The front window of our sputter coater is a bought CF100 viewport to ISO 3669. Design the chamber's half of that joint.

The datum is the sealing face. The viewport has sixteen tapped M8 holes on a Ø130.3 circle, the first 11.25° from the horizontal, and holds studs for nuts on your side. Between the two halves lies a flat copper gasket, 2 mm thick and Ø120.45. Behind, the chamber's window tube, Ø108 outside and Ø103 inside, ends 16 mm from the sealing face and is welded on. A Ø12 tube crosses behind the joint, its near side 29 mm from the face; the nuts, 6.8 mm high, must stay in front of it.

The chamber is pumped to 1.3e-6 mbar and baked at 120 °C. Air pushes the window inward over the seal. The viewport comes off for cleaning, so the sealing edge must last for many gaskets. Quantity: 40 a year.

Everything on the sealing side follows CF100, so that any standard viewport fits: Ø152, with a knife edge at Ø115.3. The edge's tip lies 0.65 mm below the face. When the faces meet, it has sunk 0.35 mm into each side of the 2 mm gasket. A wall at Ø120.6 keeps the gasket in place.

The viewport is tapped, so this half has plain 8.4 mm holes, with the nuts behind. At 20 mm thick, flange and nut reach 20 + 6.8 = 26.8 mm back, just in front of the crossing tube at 29.

A socket Ø108.6 and 4 mm deep locates the window tube. The bore is Ø103, flush with the tube's, so the seam can be welded from inside and the socket's gap stays on the air side.

304 stainless steel is much harder than the copper, so the edge survives gasket changes, and it welds to the tube. The flange is turned, which keeps edge, wall and socket concentric, and then drilled.

The part in CadQuery (millimetres):

```python
"""Window flange."""

from math import ceil, radians, tan
import cadquery as cq

CF = {16: (34, 7.5, 6, 4, 4.4, 27, 21.4, 18.3), 40: (70, 12.7, 6, 6, 6.7, 58.7, 48.3, 41.9), 100: (152, 20, 16, 8, 8.4, 130.3, 120.6, 115.3)}
KNIFE_TIP, KNIFE_FLOOR, KNIFE_SLOPE, KNIFE_RELIEF = -0.65, -1.2, tan(radians(20)), 1
SOCKET = 4
TUBE_SCATTER = 0.005
WALL = 2.5
WINDOW_TUBE = 108


def turned(*points):
    """Revolves (diameter, z) points about z."""
    return cq.Workplane("XZ").polyline([(d / 2, z) for d, z in points]).close().revolve(360, (0, 0), (0, 1))


def weld_fit(d):
    """The hole that takes every raw tube of that size."""
    return d + ceil(10 * TUBE_SCATTER * d) / 10


def cf_flange(size, clear, threaded=False):
    """A CF flange with its face on z = 0."""
    outside, thick, count, bolt, hole, circle, wall, knife = CF[size]
    flank = lambda d: (d, KNIFE_TIP - KNIFE_SLOPE * (d - knife) / 2)
    relief = wall - 2 * KNIFE_RELIEF  # the flank runs out into a groove along the wall
    body = turned((wall, 0), (outside, 0), (outside, -thick), (clear, -thick), (clear, KNIFE_FLOOR), (knife - 0.4, KNIFE_FLOOR), flank(knife), flank(relief),
                  (relief, flank(wall)[1]), flank(wall))
    bolts = (
        cq.Workplane("XY")
        .polarArray(circle / 2, 180 / count, 360, count)
        .circle((bolt if threaded else hole) / 2)
        .extrude(-thick)
    )
    return body.cut(bolts)


size = 100
neck = WINDOW_TUBE
clear = WINDOW_TUBE - 2 * WALL
threaded = False

socket = cq.Workplane("XY", origin=(0, 0, -CF[size][1])).circle(weld_fit(neck) / 2).extrude(SOCKET)
flange = cf_flange(size, clear, threaded).cut(socket)

result = flange
```
